An aluminium bar, 20 mm thick and 670 mm high, forms one outer wall of a lifting column. Pairs of sunk screws show along its outside, and ink collects in them. Design what hides them.

Heights are from the bar's foot. The outside has a recess 30.4 mm wide and 1 mm deep over its full height. The screw holes reach 14 mm to each side of the centreline. At the top the recess opens into a notch right through the bar, 30.4 mm wide and 6 mm deep, with 3.5 mm corner radii. A cap closes the column at 670. Behind the bar there is at least 6 mm of free room at the notch.

At the foot a block covers the recess from 2 to 72 mm, with M5 screws at 16 and 36. No screws may show above it. The column warms by about 30 K in use. 40 a year.

The recess asks for a strip 30 mm wide and 1 mm thick, flush with the bar. I choose 304, laser-cut and passivated, since ink gets wiped off it daily.

The foot is simple: two 5.5 mm holes under the block. The top has to be held without a screw, so the strip folds over the bar through the notch and reaches down behind it, 7 mm below the notch's floor, with 0.3 mm of play. That hook keeps the long strip from springing out of its recess.

It must not be tight lengthwise. Aluminium grows more than stainless: 650 mm × 7 × 10⁻⁶ × 30 K = 0.14 mm. The strip's top stands 1 mm under the cap and its fold 4 mm above the notch's floor, so it slides freely and also clears the notch's rounded corners. With cap and block off, it lifts out upward.

The model, in CadQuery:

```python
"""Cover strip."""

import cadquery as cq

COLUMN_X = (-85, 45)
COLUMN_H = 670
SPINE_X = -65
STRIP_W = 30
STRIP_T = 1
HOOK_H = 12
HOOK_PLAY = 0.3
CLAMP_SCREW_Z = (16, 36)
CLEARANCE = {3: 3.4, 4: 4.5, 5: 5.5, 6: 6.6, 8: 9, 10: 11}

back, top = SPINE_X - COLUMN_X[0] + HOOK_PLAY + STRIP_T, COLUMN_H - 1

strip = (
    cq.Workplane("XZ")
    .polyline([
        (back, top - HOOK_H),
        (back, top),
        (0, top),
        (0, 1),
        (STRIP_T, 1),
        (STRIP_T, top - STRIP_T),
        (back - STRIP_T, top - STRIP_T),
        (back - STRIP_T, top - HOOK_H),
    ])
    .close()
    .extrude(STRIP_W / 2, both=True)
)

# bends: inside, then outside
strip = strip.edges("|Y and >>Z[-2]").fillet(STRIP_T)
strip = strip.edges("|Y and >Z").fillet(2 * STRIP_T)

screw_holes = (
    cq.Workplane("YZ")
    .pushPoints([(0, z) for z in CLAMP_SCREW_Z])
    .circle(CLEARANCE[5] / 2)
    .extrude(STRIP_T)
)

result = strip.cut(screw_holes)
```
